Where the charging lead enters the sealed room of an outdoor charger, it passes a 17 mm hole in a plastic wall 2.5 mm thick. Close the gap between hole and lead against water jets, from −25 to +50 °C.

The lead has a round jacket of 14 mm and runs square through the hole's centre. A clamp holds it 13 mm outside the wall and takes all pull, so only small sideways movement reaches the hole. The clamp leaves 8 mm free in front of the wall. The part has to go in by hand before the lead is threaded through, and stay put meanwhile. We need 30,000 a year.

The gap to fill is (17 − 14) / 2 = 1.5 mm all round. A rubber ring 2 mm thick in the free state is squeezed by a quarter there, and seals on the hole and on the jacket at once. So the groove's root is 17.4 mm across and the bore 13.4 mm.

Flanges of 20 mm, 2 mm thick, stand on both sides of the 2.5 mm wall and keep the ring in place while the lead is pushed through. They overlap the hole by 1.5 mm, little enough to fold through by hand. Their outer edges are rounded by 0.6 mm.

EPDM suits weather and frost. The piece is pressed in a mould parted on a flange, and stripped off the ring that forms the groove.

The part in CadQuery (millimetres):

```python
"""Lead grommet."""

import cadquery as cq

WALL = 2.5
LEAD_D = 14
LEAD_HOLE = 17

hole = LEAD_HOLE + 0.4
panel = WALL
bore = LEAD_D - 0.6
flange = LEAD_HOLE + 3

r, h, f = bore / 2, hole / 2, flange / 2
result = (
    cq.Workplane("XZ")
    .polyline([(r, -2), (f, -2), (f, 0), (h, 0), (h, panel), (f, panel), (f, panel + 2), (r, panel + 2)])
    .close()
    .revolve(360, (0, 0), (0, 1))
    .edges("%CIRCLE")
    .edges(cq.selectors.RadiusNthSelector(-1))
    .fillet(0.6)
)
```
